- Rocks a toy robot's arm by ±15° from a pushrod, and lets the arm slip when a child turns it. Two per robot, 120,000 a year.
- Datum: outer face of the trunk's shoulder wall, distances inward along the shoulder's axis; mm.
- Bearings: 10.3 holes in two walls, 0 to 1.6 and 5.8 to 7.2.
- Arm hub: a cone, 8.4 across at 0.3 outside the datum and 5.2 at 2.5 inside, then a 4.8 boss that runs on inward.
- Spring round that boss, 7.2 outside, held between 3.8 and 10.3. It pushes outward on this part with 39 N and so draws the cone in.
- The clutch slips at about 75 N mm.
- Pushrod: 2.4 thick, crossing the axis 21.6 in, its plane 25° off square. It moves ±2; its slot, 5 x 5.7, lies 7 in front of the axis.

The part is bearing, clutch and lever in one, and slides at all three, so I mould it in acetal.

A 10 mm journal runs through both walls, with 0.3 mm of play in the inner one and up to 0.45 mm in the outer, where its draft has narrowed it. Behind the inner wall it ends in a 2 mm disc, 0.2 mm clear, which keeps the crank from being pulled out with the arm. The cone's seat is in the outer end. From the inner end a 7.7 mm pocket takes the spring, leaving a 1.15 mm wall round it and a ring 1.3 mm thick to bear the 39 N.

The pin stands on the disc, 7 mm off the axis. The clutch limits its load to 75 / 7 = 10.7 N. The tilted rod bears on an edge of its slot, at worst on the pin's end, 15.2 mm from the disc: 163 N mm on a 4.2 mm root, or 22 MPa. The pin runs on to 24.6 mm, because the tilted rod would otherwise meet only part of its end.

The part in CadQuery (millimetres):

```python
"""Shoulder crank. z = 0 is the brief's datum and z runs outward, so distances inward are negative; -y is the robot's front."""

import math
import cadquery as cq

DRAFT = 1
BORE_DRAFT = 0.6
CRANK_D = 10
CRANK_R = 7
CRANK_PIN = 4.2
CRANK_DISC = (-7.4, -9.4)
CRANK_END = -24.6
CLUTCH = (4.2, 0.3, 2.6, -2.5)
CLUTCH_FLOOR = -3.8
SPRING_D = 7.2


def slope(degrees):
    return math.tan(math.radians(degrees))


def post(at, d, z0, z1, draft=BORE_DRAFT):
    """A boss, peg or core pin that measures d at z0 and widens toward z1 (narrows, if the draft is negative)."""
    run = abs(z1 - z0)
    return cq.Solid.makeCone(
        d / 2,
        d / 2 + slope(draft) * run,
        run,
        cq.Vector(*at, z0),
        cq.Vector(0, 0, math.copysign(1, z1 - z0)),
    )


def bore(at, d, z0, z1):
    """A cored hole that measures d at its mouth z0."""
    return post(at, d, z0, z1, -BORE_DRAFT)


def turned(profile):
    """A solid of revolution about z from (radius, z) corners."""
    return cq.Workplane("XZ").polyline(profile).close().revolve(360, (0, 0, 0), (0, 1, 0))


def outline(z, inset=0):
    """The disc and its arm at height z, drawn in by the inset."""
    disc = CRANK_D / 2 + 1.2 - inset
    arm = CRANK_PIN / 2 + 0.8 - inset
    neck = -math.sqrt(disc**2 - arm**2)
    return (
        cq.Workplane("XY", origin=(0, 0, z))
        .moveTo(arm, neck)
        .threePointArc((0, disc), (-arm, neck))
        .lineTo(-arm, -CRANK_R)
        .threePointArc((0, -CRANK_R - arm), (arm, -CRANK_R))
        .close()
        .val()
    )


wide, top, narrow, low = CLUTCH
outer, inner = CRANK_DISC
plate = cq.Solid.makeLoft([outline(outer), outline(inner, slope(DRAFT) * (outer - inner))], True)
crank = (
    cq.Workplane(obj=plate)
    .union(post((0, 0), CRANK_D, outer, top, -BORE_DRAFT))
    .union(post((0, -CRANK_R), CRANK_PIN, inner + 0.5, CRANK_END, -BORE_DRAFT))
    .cut(turned([(0, top), (wide, top), (narrow, low), (narrow, inner), (0, inner)]))
    .cut(bore((0, 0), SPRING_D + 0.5, inner, CLUTCH_FLOOR))
)

result = crank
```
